A robot's lidar turret needs its lid. The lid sits on a PC-ABS ring, whose top face is the datum: outer radius 33.7 mm, inner radius 31.7 mm. Below the datum, the lidar's head spins about the same axis; it is 55 mm across and its top lies 3.5 mm down. Three microphones listen through the lid at radius 28 mm, evenly spaced, with one straight to the rear. The lid may rise 8 mm above the ring at most, or the robot gets stuck under furniture. When it does wedge itself, the upper edge takes 50 N sideways. It is never opened after assembly. This is the highest and most visible part of the robot. We need 200,000 a year.

Since the lid never comes off, it is welded, and ABS welds well to the PC-ABS ring. It is injection moulded and gated on its rim.

The lid rises only 5 mm. Its top is 2 mm thick and 65 mm across, with the edge rounded by 0.8 mm, and its side slopes out towards the ring.

A spigot 1.5 mm deep drops inside the ring with 0.1 mm of play all round. It centres the lid, but with that play it bears nothing until the weld gives. So the weld beside it takes the sideways push: lid and ring meet there over about 285 mm², and 50 N means less than 0.2 MPa. Inside the spigot the radius is 30.4 mm, almost 3 mm clear of the spinning head, and 6.5 mm remain above the head.

Three holes of 1.2 mm let sound through to the microphones, which the program leaves out.

CAD program (build123d, mm):

```python
"""Turret cap. Heights count from the ground under the robot: the datum, the ring's top face, lies at z = CAP_Z. The rear is toward +y."""

import math
from build123d import *

DRAFT = 0.6  # degrees
WALL = 2.0
HEIGHT = 103.5
TURRET_R = 35.5
CAP_R = 32.5
CAP_Z = 98.5
SLOT_Z = 91.0


def step(point, length, angle):
    return (point[0] + length * math.cos(math.radians(angle)), point[1] + length * math.sin(math.radians(angle)))


PLANES = {"Z": (Plane.XY, 1), "X": (Plane.YZ, 1), "Y": (Plane.XZ, -1)}


def outline(*corners):
    """A polygon; a third number rounds that corner."""
    with BuildSketch() as s:
        Polygon(*[c[:2] for c in corners], align=None)
        for x, y, r in [c for c in corners if len(c) > 2 and c[2]]:
            fillet(s.vertices().sort_by_distance((x, y))[0], r)
    return s.face()


def disc(d, at=(0, 0)):
    return Pos(*at) * Face(Wire.make_circle(d / 2))


def discs(d, places):
    return [disc(d, at) for at in places]


def prism(face, start, end, axis="Z", draft=DRAFT, radius=0):
    """The outline, which has its size at start, drawn along the axis to end, narrowing by the draft; a radius rounds its end."""
    plane, sign = PLANES[axis]
    solid = Solid.extrude(face, (0, 0, sign * (end - start)))
    if draft:
        sides = [f for f in solid.faces() if abs(f.normal_at().Z) < 0.5]
        solid = solid.draft(sides, Plane.XY if sign * (end - start) > 0 else -Plane.XY, draft)
    if radius:
        solid = solid.fillet(radius, solid.faces().sort_by(lambda f: abs(f.center().Z))[-1].edges())
    return plane.offset(sign * start).location * solid


def pad(faces, start, end, axis="Z", draft=DRAFT, radius=0, mode=Mode.ADD):
    add([prism(f, start, end, axis, draft, radius) for shape in (faces if isinstance(faces, list) else [faces]) for f in shape.faces()], mode=mode)


def pocket(faces, mouth, floor, axis="Z", draft=DRAFT, radius=0):
    pad(faces, mouth, floor, axis, draft, radius, Mode.SUBTRACT)


def holes(d, places, mouth, floor, axis="Z"):
    pocket(discs(d, places), mouth, floor, axis, 0)


def turned(profile, at=(0, 0)):
    """The body of revolution of an outline in (radius, z), with its seam toward +y."""
    return Pos(*at) * Rot(0, 0, 90) * Solid.revolve(Plane.XZ * outline(*profile), 360, Axis.Z)


def turret_r(z):
    return TURRET_R + (CAP_R - TURRET_R) * (z - SLOT_Z) / (HEIGHT - SLOT_Z)


r = turret_r(CAP_Z)
with BuildPart() as p:
    add(turned([(0, HEIGHT), (CAP_R, HEIGHT, 0.8), (r - 0.3, CAP_Z + 0.3), (r - 0.6, CAP_Z), (r - 2.1, CAP_Z), (r - 2.1, CAP_Z - 1.5), (r - 3.3, CAP_Z - 1.5), (r - 3.4, HEIGHT - WALL), (0, HEIGHT - WALL)]))
    holes(1.2, [step((0, 0), 28, a) for a in (90, 210, 330)], HEIGHT, HEIGHT - WALL)  # microphones

result = p.part
```
